A small indoor robot is switched on and charged at its rear end, through a panel that closes the chassis. Five are needed a year. Positions are from the panel's middle.

- The panel lies in a recess 103 mm wide and 2 mm deep, on a flat 36 mm high.
- Six M3 threads wait at x = -48, 0 and 48, y = ±14.5.
- Behind it is an opening 84 x 22 mm; everything that passes through must fit there.
- It carries a snap-in rocker switch for a 2 mm panel: cut-out 19.4 x 13 mm, bezel 21 x 15 mm.
- It also carries a charging socket with a 12 mm thread, a 15 mm flange behind and a 14 mm nut in front.
- Fingers turn the charging plug's locking ring, and must not catch the switch.
- Dry rooms; daily plugging and switching.

The switch's spring wings need 2 mm of panel and the recess is 2 mm deep, so 2 mm sheet suits both and lies flush. I take 5052-H32, laser-cut, tumbled and powder coated: a flat outline with holes needs no tooling.

The outline is 102.4 x 36 mm, which leaves 0.3 mm at each side of the recess. Six 3.4 mm holes match the threads.

Switch and socket sit 29 mm either side of the middle. There the switch's cut-out ends 3.3 mm inside the opening's edge and the socket's flange 5.5 mm inside it. About 40 mm stays free between bezel and nut for the fingers on the plug. The socket's hole is 12.2 mm, 0.2 mm over its thread. Powder 0.06 to 0.1 mm thick on its wall would take 0.12 to 0.2 mm of that, so this hole and the switch's cut-out are masked for coating.

The model, in OpenSCAD:

```openscad
// Rear panel.

$fn = 96;

CLEAR_3 = 3.4;  // ISO 273 clearance hole
PLAY = 0.3;  // at each side of the panel, in its recess
SHEET = 2;
CHASSIS_H = 66;
NOSE_CHAMFER = 15;
PANEL_W = 103;
PANEL_H = CHASSIS_H - 2 * NOSE_CHAMFER;
PANEL_SCREWS = [for (x = [-48, 0, 48], y = [-14.5, 14.5]) [x, y]];
SWITCH_X = -29;
SWITCH_HOLE = [19.4, 13];  // the snap-in rocker's cut-out for a 2 mm panel
CHARGE_X = 29;
CHARGE_HOLE = 12.2;

module rounded_rectangle(size, r) {
    offset(r = r)
        square([size[0] - 2 * r, size[1] - 2 * r], center = true);
}

module front_panel() {
    difference() {
        rounded_rectangle([PANEL_W - 2 * PLAY, PANEL_H], 1);
        for (p = PANEL_SCREWS)
            translate(p) circle(d = CLEAR_3);
    }
}

linear_extrude(SHEET)
    difference() {
        front_panel();
        translate([SWITCH_X, 0]) square(SWITCH_HOLE, center = true);
        translate([CHARGE_X, 0]) circle(d = CHARGE_HOLE);
    }
```
